- Left half of a shell over a robot's wrist joint; a foil inside it senses people nearby. A right half is designed along with it.
- Datum: barrel axis z, neck axis x, crossing at zero. The halves part on the plane through both.
- The joint: an 86 mm barrel from z = -60 upward and an 86 mm neck toward +x. The neck ends at x = 48; a soft band of the same diameter, which turns with it, goes on to x = 56. The joint's cap ends at z = 91, and leads loop over it up to z = 99.
- On one joint in three, two 1.1 mm leads also run out over the neck's end, side by side at z = 45.
- The next sleeve starts at x = 56 and turns against this one, except on the joint with those two leads, where it stands still.
- Lining of foil and foam: 1.2 mm. Plugs and leads also need room beside the barrel.
- An outside cable is tied on at 65° from x, z = 66, and at 90°, z = 2.
- Knocked often; changed at the depot with the joint closed, with as few loose screws as possible.
- 1,800 a year.

Knocks and an electrode behind the skin point to a tough, insulating moulding: PC-ABS, 2 mm thick.

At 102 mm outside, the shell stands 6 mm clear of the barrel, enough for lining, plugs and leads. Only its ends come in, to an 86.1 mm bore that sits on the barrel and on the band at the neck's end. The crown lies at z = 101 with a 3 mm dome, so its inside is at 102 over the looping leads. The neck end stops at x = 53.5, which leaves 2.5 mm to the turning sleeve. A notch in it, 5 mm wide and 4 high and shared by both halves, lets the two leads out where the next sleeve stands still.

To save screws, three hooks at the back catch in the right half, 8 mm past the parting. They are 5 mm wide and 1.3 thick, with a 0.8 mm barb. Two screws on the neck's side then close the pair; this half has the seats for their heads.

Two pairs of 3 mm holes take the cable's ties. The raised back panel, the flutes and the fine grooves are surface detail.

The model, in build123d:

```python
"""Wrist sleeve left. The two halves hook into each other at the back, and are screwed on the neck's side."""

import math
from dataclasses import dataclass
from functools import cache
from build123d import *

BAND = 8  # width of the soft band at the neck's end
LIP_SEAT = 2
LIP_GAP = 0.3  # between the lip and the next housing's mouth
CAP_BOSS = 8.4
ROUND, SQUARISH = math.sqrt(0.5), 1.2  # fullness of a conic quarter: a circle, and the caps' faces
SPIGOT = 2
REAR_PLATE = 5
SEAL_SEAT = 6
BOARD = 1.6
MOUNT = 3
MAGNET_RING = 2
SENSOR_GAP = 1.4
CLIP_ROOM = 2.5
TUBE_NUT = 3
MOTOR_POLE = 2  # length of a pole on the motor's magnet ring, as the AS5304 reads it


@dataclass(frozen=True)
class JointSize:
    """Diameters and lengths of one size of joint, and the stations along its axis that follow from them."""

    name: str
    d: float  # barrel and neck
    front: float  # from the neck's axis to the barrel's mouth
    neck: float  # from the barrel's axis to the neck's shoulder
    seam: float  # where the cap's slanted seam crosses the axis
    top: float
    face: float  # the cap's rounded square
    dish: float
    wall: float
    screw: float
    screws: int
    dowel: float
    socket_d: float  # the neck's bore, which takes an output flange
    ledge: float  # width of that bore's floor
    ledge_depth: float
    gear_d: float
    gear_circle: float
    race_d: float  # between the rings of the crossed roller bearing
    race: float
    brim: float
    spline_d: float
    spline: float
    spline_circle: float
    teeth_d: float
    plate: float
    stator_d: float
    stator_bore: float
    stack: float
    winding: float
    rotor_bore: float
    bearing: tuple  # bore, outside, width
    seal_d: float
    seal: float
    nose_seal: tuple  # bore, outside, width
    circlip: tuple  # groove, thickness
    flats: float  # on both ends of the shaft
    shaft_bore: float
    tube: tuple  # outside, bore
    tube_bearing: tuple
    guard_bore: float  # a little under the bus that it grips
    rear_circle: float
    brake_d: float
    brake: float
    brake_screw: float
    pillar_circle: float
    post: float  # across the flats of the lower pillars
    mount_d: float
    board_gap: float  # from the mount to the drive board
    tracks: tuple  # outside and bore of the motor's magnet ring, outside of the output's

    r = property(lambda j: j.d / 2)
    shoulder_z = property(lambda j: -j.front - BAND)  # the next link's shoulder
    output_z = property(lambda j: 1 - j.front)
    race_z = property(lambda j: j.output_z + j.spline)
    brim_z = property(lambda j: j.race_z + j.race)
    plate_z = property(lambda j: j.brim_z + j.brim)
    seat_z = property(lambda j: j.plate_z + j.plate)
    stack_z = property(lambda j: j.seat_z + SPIGOT + 1 + j.winding)
    rear_z = property(lambda j: j.stack_z + j.stack + j.winding + 1 + SPIGOT)
    front_bearing_z = property(lambda j: j.seat_z + SPIGOT - j.bearing[2])
    spring_z = property(lambda j: j.rear_z + 1)
    rear_bearing_z = property(lambda j: j.spring_z - j.bearing[2])
    seal_z = property(lambda j: j.front_bearing_z - SEAL_SEAT)
    brake_z = property(lambda j: j.rear_z + REAR_PLATE)
    shaft_end_z = property(lambda j: j.brake_z + j.brake + 5)
    track_z = property(lambda j: j.shaft_end_z + 2 + MAGNET_RING)
    encoder_z = property(lambda j: j.track_z + SENSOR_GAP)
    mount_z = property(lambda j: j.encoder_z + BOARD)
    nut_z = property(lambda j: j.mount_z + MOUNT)
    tube_bearing_z = property(lambda j: j.nut_z - j.tube_bearing[2])
    drive_z = property(lambda j: j.nut_z + j.board_gap)
    boss_z = property(lambda j: j.top - CAP_BOSS)
    web_z = property(lambda j: j.output_z - 5)
    flange_z = property(lambda j: j.shoulder_z - LIP_SEAT)
    mouth_d = property(lambda j: j.gear_d + 2 * LIP_GAP)
    rear_bore = property(lambda j: j.stator_d - 3)
    rear_d = property(lambda j: j.rear_circle + 9)
    lead_circle = property(lambda j: j.stator_d - 9)
    lead_hole = property(lambda j: 2.5 * j.screw)
    brake_circle = property(lambda j: j.brake_d - 2.5 * j.brake_screw)
    brim_bore = property(lambda j: j.race_d - 4)
    plug_bore = property(lambda j: j.socket_d - 5 * j.screw)
    nose_d = property(lambda j: j.bearing[0] - 1)
    nose_z = property(lambda j: (j.output_z + 3, j.race_z + 4))
    nose_seal_z = property(lambda j: j.nose_z[0] - CLIP_ROOM - j.nose_seal[2])
    tip_z = property(lambda j: j.nose_seal_z - 0.8)
    tube_seat_z = property(lambda j: j.tip_z - 0.7)
    hub_z = property(lambda j: j.brake_z + j.brake - 8)
    tube_end_z = property(lambda j: j.nut_z + TUBE_NUT)
    seam_screw = property(lambda j: 2 * j.screw + 4)  # lengths of the screws
    gear_screw = property(lambda j: 10 * j.screw)
    output_screw = property(lambda j: 5 * j.screw + 5)
    board_d = property(lambda j: j.pillar_circle + 10)
    encoder_d = property(lambda j: j.tracks[0] + 13)
    pole_circle = property(lambda j: sum(j.tracks[:2]) / 2)
    poles = property(lambda j: round(math.pi * j.pole_circle / MOTOR_POLE))


SMALL = JointSize("Small", d=86, front=60, neck=48, seam=36, top=91, face=75, dish=40, wall=4, screw=3, screws=8, dowel=2,
                  socket_d=68, ledge=5, ledge_depth=8.5, gear_d=80, gear_circle=74, race_d=64, race=16, brim=2.5, spline_d=61, spline=8,
                  spline_circle=54, teeth_d=44, plate=4.5, stator_d=50, stator_bore=31, stack=14, winding=4, rotor_bore=21,
                  bearing=(17, 26, 5), seal_d=23, seal=3, nose_seal=(14, 20, 3), circlip=(13.4, 1), flats=15, shaft_bore=12,
                  tube=(11, 7), tube_bearing=(10, 15, 4), guard_bore=2.6, rear_circle=58, brake_d=38, brake=14, brake_screw=2,
                  pillar_circle=56, post=6, mount_d=56, board_gap=16, tracks=(44, 38, 30))
SLEEVE_WALL, SLEEVE_PLAY, SLEEVE_DRAFT = 2, 0.1, math.tan(math.radians(1))
WRIST_SLEEVE_D, WRIST_SLEEVE_NECK, WRIST_SLEEVE_SHOULDER, WRIST_SLEEVE_TOP = 102, 53.5, 56, 101
WRIST_SLEEVE_FACE, WRIST_SLEEVE_EDGE, WRIST_SLEEVE_DOME, WRIST_SLEEVE_LINE = 94, 7, (58, 3), -55
CROWN_LINE = (93.3, 94.5)  # fine groove round the wrist sleeve's crown: across its root, z
PANEL, PANEL_WIDTH, PANEL_Z, PANEL_CORNER = 0.8, 76, (17, 93), 14  # raised on the wrist sleeve's back
FLUTE_D, FLUTE_DEPTH, FLUTE_SLANT, FLUTE_STEP, FLUTE_AT = 30, 0.5, -30, 11, 34
SLEEVE_SCREW, SLEEVE_PILOT, LUG_GRIP, LUG_SCREW_IN, POCKET = (2.2, 9.5), 1.7, 3, 3.4, 4.8
LUG_D = (7.4, 4.6)  # round a screw's head, and round its thread
WRIST_SCREWS_Z = (-54.5, 62)
HOOKS_Z, HOOK_X, HOOK_WIDTH, HOOK, HOOK_REACH, BARB = (-32, 0, 32), -47, 5, 1.3, 8, 0.8  # in the wrist sleeve's back seam
TABS_Z, TAB = (-16, 16), 3  # between the hooks
LEAD_NOTCH = (5, 4)
TIE_HOLE, TIE_BRIDGE = 3, 8  # pairs of holes for the ties of the camera's cable
WRIST_TIES = [(65, 66, 90), (90, 2, 27)]


def polar(radius, angle):
    return Vector(radius * math.cos(math.radians(angle)), radius * math.sin(math.radians(angle)))


CUT = Mode.SUBTRACT


def chamfered(profile):
    """The corners of a closed profile of (r, z), or (r, z, chamfer)."""
    corners = []
    for before, (r, z, *chamfer), after in zip([profile[-1], *profile], profile, [*profile[1:], profile[0]]):
        ways = [(Vector(*other[:2]) - Vector(r, z)).normalized() * chamfer[0] for other in (before, after)] if chamfer else [Vector()]
        corners += [(r + way.X, z + way.Y) for way in ways]
    return corners


def turn(profile, on=Plane.XY, mode=Mode.ADD, radius=0):
    """Revolves a profile about a plane's z; radius rounds its corners off the axis."""
    with BuildSketch(Plane(on.origin, on.x_dir, -on.y_dir)) as section:
        with BuildLine():
            Polyline(chamfered(profile), close=True)
        make_face()
        if radius:
            fillet([v for v in section.vertices() if v.X > 0], radius)
    revolve(section.sketch, Axis(on.origin, on.z_dir), mode=mode)


def ring(outside, bore, z0, z1, on=Plane.XY, mode=Mode.ADD):
    turn([(bore / 2, z0), (outside / 2, z0), (outside / 2, z1), (bore / 2, z1)], on, mode)


def spots(on, points):
    return [Plane(on.from_local_coords(Vector(*point)), on.x_dir, on.z_dir) for point in points]


def quarters(across, z, slope=0):
    """Corner points of the four conic quarters of a circle or rounded square."""
    a = across / 2
    return [[(x, y, z + slope * x) for x, y in ((u * a, 0), (u * a, v * a), (0, v * a))] for u in (1, -1) for v in (1, -1)]


def rounded_square(across, z=0, slope=0, fullness=SQUARISH):
    return Face(Wire([Edge.make_bezier(*quarter, weights=[1, fullness, 1]) for quarter in quarters(across, z, slope)]))


def blended(*spans):
    """A solid along z. Each span runs from its first row (across, z, slope, fullness) to its last, guided by one between."""
    faces = [rounded_square(*spans[0][0]), rounded_square(*spans[-1][-1])]
    for rows in spans:
        faces += [Face.make_bezier_surface(list(net), [[1, row[3], 1] for row in rows]) for net in zip(*(quarters(*row[:3]) for row in rows))]
    return Solid(Shell(faces)).fix()


def crown(d, z0, across, z1, slope=0, edge=0, fullness=ROUND, dome=None):
    """A barrel's end: from a circle, which may be cut on a slant, to a rounded square with a round edge, and a dome (across, height)."""
    brow, face = (across, z1 - edge, 0, SQUARISH), (across - 2 * edge, z1, 0, SQUARISH)
    spans = [[(d, z0, slope, fullness), (d + (across - d) / 4, (z0 + z1 - edge) / 2, slope / 2, fullness + (SQUARISH - fullness) / 6), brow]]
    if edge:
        spans.append([brow, (across - edge / 3, z1, 0, SQUARISH), face])
    if dome:
        foot = (dome[0], z1 + dome[1] / 3, 0, ROUND)
        spans += [[face, foot], [foot, (dome[0] / 2, z1 + dome[1], 0, ROUND), (2, z1 + dome[1], 0, ROUND)]]
    return blended(*spans)


def tee(r, front, neck, top, slope=0):
    """A barrel along z that flows without a crease into a neck of the same radius along x."""
    weights, faces = [1, ROUND, 1], []
    ends = {-1: lambda x: -front, 1: lambda x: top + slope * x}
    for side in (1, -1):
        quarter = [(r, 0), (r, side * r), (0, side * r)]
        throats = [[[(x, y, end(x)), (x, y, way * x), (neck, y, way * x)] for x, y in quarter] for way, end in ends.items()]
        back = [[(-x, y, end(-x)) for end in ends.values()] for x, y in quarter]
        faces += [Face.make_bezier_surface(net, [[w] * len(net[0]) for w in weights]) for net in (*throats, back)]
        faces.append(Face(Wire([Edge.make_bezier(*net[-1]) for net in (*throats, back)])))
    faces += [rounded_square(2 * r, -front, 0, ROUND), rounded_square(2 * r, top, slope, ROUND), Plane.YZ * rounded_square(2 * r, neck, 0, ROUND)]
    return Solid(Shell(faces)).fix()


def drafted(start, end, along=Vector(0, 0, 1), way=1):
    """A slab between two stations. Its faces close in (way 1) or part (-1) to both sides of the parting at y = 0."""
    lean = way * 60 * SLEEVE_DRAFT
    with BuildPart() as slab:
        with BuildSketch(Plane((0, 0, 0), (0, 1, 0), Vector(0, 1, 0).cross(along))):
            Polygon((0, start), (60, start + lean), (60, end - lean), (0, end), (-60, end - lean), (-60, start + lean), align=None)
        extrude(amount=150, both=True)
    return slab.part


def wrist_sleeve_skin(less=0):
    with BuildPart() as body:
        add(tee(WRIST_SLEEVE_D / 2 - less, SMALL.front + 1 - less, WRIST_SLEEVE_NECK + 1 - less, WRIST_SLEEVE_SHOULDER))
        add(crown(WRIST_SLEEVE_D - 2 * less, WRIST_SLEEVE_SHOULDER, WRIST_SLEEVE_FACE - 2 * less, WRIST_SLEEVE_TOP - less, edge=WRIST_SLEEVE_EDGE - less, dome=WRIST_SLEEVE_DOME))
        add(drafted(less - SMALL.front, 120), mode=Mode.INTERSECT)
        add(drafted(-120, WRIST_SLEEVE_NECK - less, Vector(1, 0, 0)), mode=Mode.INTERSECT)
    return body.part


def shell(form, room, side=0):
    with BuildPart() as cover:
        add(form)
        add(room, mode=CUT)
        if side:
            Box(1000, 200, 1000, align=(Align.CENTER, Align.MAX if side > 0 else Align.MIN, Align.CENTER), mode=CUT)
    return cover.part


def cut_flutes(r, z, angles, taper=0):
    """Slanted scallops round a sleeve. They stop short of the parting"""
    places = [Rot(Z=angle) * Pos(r, 0, z) * Rot(Y=-taper) * Pos(X=FLUTE_D / 2 - FLUTE_DEPTH) * Rot(X=FLUTE_SLANT) * Rot(Z=90) for angle in angles]
    with Locations(*places):
        Cylinder(FLUTE_D / 2, 50, mode=CUT)


def across_seam(lugs, side=1):
    """Seats for the heads of a sleeve's screws."""
    return [Plane((x - math.copysign(LUG_SCREW_IN, x), side * LUG_GRIP, z), (0, 0, 1), (0, side, 0)) for x, z in lugs]


def cut_pockets(lugs):
    """Round-ended channels that lead to the screws' heads."""
    for seat in across_seam(lugs):
        with BuildSketch(seat) as channel:
            SlotCenterPoint((0, math.copysign(POCKET, seat.origin.X)), (0, 0), POCKET)
        extrude(channel.sketch, 30, taper=-1, mode=CUT)


def leave_lugs(lugs, side, heads):
    """Shapes a sleeve's room: bosses with a clear hole under the heads, or else with a pilot hole in which the screws form their thread."""
    r, hole, depth = (LUG_D[0] / 2, SLEEVE_SCREW[0] + 0.3, LUG_GRIP) if heads else (LUG_D[1] / 2, SLEEVE_PILOT, SLEEVE_SCREW[1] - LUG_GRIP + 1)
    for seat in across_seam(lugs, side):
        turn([(0, 0), (r, 0), (r + 30 * SLEEVE_DRAFT, 30), (0, 30)], seat.offset(-LUG_GRIP), CUT)
        ring(hole, 0, 0, depth, seat.offset(-LUG_GRIP))


WRIST_LUGS = [(WRIST_SLEEVE_D / 2, z) for z in WRIST_SCREWS_Z]


@cache
def wrist_sleeve_bodies(side):
    r = WRIST_SLEEVE_D / 2
    with BuildPart() as panel:
        with BuildSketch(Plane.YZ), Locations((0, sum(PANEL_Z) / 2)):
            RectangleRounded(PANEL_WIDTH, PANEL_Z[1] - PANEL_Z[0], PANEL_CORNER)
        extrude(amount=-WRIST_SLEEVE_D)
        add(wrist_sleeve_skin(-PANEL), mode=Mode.INTERSECT)
    with BuildPart() as form:
        add(wrist_sleeve_skin())
        add(panel.part)
        turn([(r - 0.25, WRIST_SLEEVE_LINE), (r + 0.75, WRIST_SLEEVE_LINE - 1), (r + 0.75, WRIST_SLEEVE_LINE + 1)], mode=CUT)
        below, root, above = ((CROWN_LINE[0] + 2 * abs(step), CROWN_LINE[1] + step, 0, SQUARISH) for step in (-1, 0, 1))
        add(blended([below, above]) - blended([below, root], [root, above]), mode=CUT)
        cut_flutes(r, FLUTE_AT - SMALL.front, [180 - side * FLUTE_STEP * (k + 0.2) for k in range(1, 7)])
        cut_pockets(WRIST_LUGS)
        for angle, z, slant in WRIST_TIES:
            with Locations(Pos(polar(r, angle)) * Pos(Z=z) * Plane.XZ.location * Rot(Z=slant)), GridLocations(TIE_BRIDGE, 0, 2, 1):
                Cylinder(TIE_HOLE / 2, 6 * SLEEVE_WALL, mode=CUT)
    with BuildPart() as room:
        add(wrist_sleeve_skin(SLEEVE_WALL))
        leave_lugs(WRIST_LUGS, side, heads=side > 0)
        ring(SMALL.d + SLEEVE_PLAY, 0, -SMALL.front - 1, SLEEVE_WALL + 2 - SMALL.front)
        ring(SMALL.d + SLEEVE_PLAY, 0, WRIST_SLEEVE_NECK - SLEEVE_WALL - 2, WRIST_SLEEVE_NECK + 1, Plane.YZ)
        ring(LEAD_NOTCH[0], 0, WRIST_SLEEVE_NECK - SLEEVE_WALL - 2, WRIST_SLEEVE_NECK + 1, spots(Plane.YZ, [(0, SMALL.r + LEAD_NOTCH[1] - LEAD_NOTCH[0] / 2)])[0])
    return form.part, room.part


def hook_width(side, near, far):
    """The corners (y, z) of a hook or catch between two heights, with its draft."""
    return [(y, way * (HOOK_WIDTH / 2 + side * y * SLEEVE_DRAFT)) for y, way in ((far, -1), (near, -1), (near, 1), (far, 1))]


def drafted_ribs(side, outline, heights):
    with BuildPart() as rib:
        with BuildSketch():
            Polygon(*outline, align=None)
        extrude(amount=HOOK_WIDTH, both=True)
        with BuildSketch(Plane.YZ):
            Polygon(*hook_width(side, 30, -30), align=None)
        extrude(amount=-WRIST_SLEEVE_D, mode=Mode.INTERSECT)
    return [Pos(Z=z) * rib.part for z in heights]


def sleeve_hooks(side):
    """The hooks of the left half; or their catches in the right, and its tabs, which back the left's rim so that the hooks can't slip off."""
    wall, x, reach = SLEEVE_WALL - 0.5 - WRIST_SLEEVE_D / 2, HOOK_X, HOOK_REACH + 0.05
    hook = [(wall, 0), (x, 0), (x + 0.1, -reach), (x - BARB, -reach), (x - BARB, -reach - 0.5), (x + 0.4, -reach - 2.5), (x + HOOK - 0.15, -reach - 2.5), (x + HOOK + 0.3, 20), (x - 1, 14)]
    catch = [(wall, 0), (wall, -HOOK_REACH), (x, -HOOK_REACH), (x - 0.1, -1), (x - 0.6, 0)]
    tab = [(wall, 0), (wall, -HOOK_REACH), (x - 0.3, -14), (x - 0.7, TAB), (wall + 0.75, TAB), (wall + 0.6, 0)]
    return drafted_ribs(side, hook, HOOKS_Z) if side > 0 else drafted_ribs(side, catch, HOOKS_Z) + drafted_ribs(side, tab, TABS_Z)


side = 1

with BuildPart() as sleeve:
    add(shell(*wrist_sleeve_bodies(side), side))
    add(sleeve_hooks(side))

result = sleeve.part
```
